Two end stops for a robot's lift stand on the front face of its hollow column. Each is a 60 mm cube, and the wall behind it is only 8 mm thick. Design the reinforcement behind that wall; one design serves both stops.

- Load: a buffer pushes on the cube with up to 25 kN along the column, 38 mm out from the wall's outer face.
- Stop centres: 40 mm (lower) and 13 mm (upper) to the same side of the column's centreline.
- Inside the column a counterweight slides past the upper stop. Its body runs 27 mm from the wall, with 2 mm of play. Its guides rub on the wall from 90 mm to each side of the centreline.
- The wall is mild steel with a yield of 235 MPa.
- 120 a year, indoors.

The push acts 42 mm from the middle of the wall, so it tips the cube with 25 × 42 = 1,050 N m, half of it above and half below. On a 60 mm strip of the 8 mm wall, 525,000 / 640 gives 820 MPa. The wall would yield.

A flat bar 15 mm thick, welded inside, takes most of this. Shared by stiffness, it carries 456,000 N mm on 2,250 mm³, or 203 MPa, and the wall beside it less. That ignores the help of the wider wall.

The bar is 60 mm wide, like the cube, and 160 long, so it runs 50 mm past the cube at each end and spreads the tipping. It leaves 12 mm to the weight's body, 10 with the play. Its edge is at most 70 mm from the centreline, 20 short of the guides.

It is S235 flat, sawn to length, with no holes.

The model, in OpenSCAD:

```openscad
// Stop backing.

$fn = 96;

stop_backing = [160, 60, 15];  // inside the mast's wall

// A sawn flat along x, lying on z = 0.
module bar(length, width, height) {
    translate([0, -width / 2, 0])
        cube([length, width, height]);
}

bar(stop_backing[0], stop_backing[1], stop_backing[2]);
```
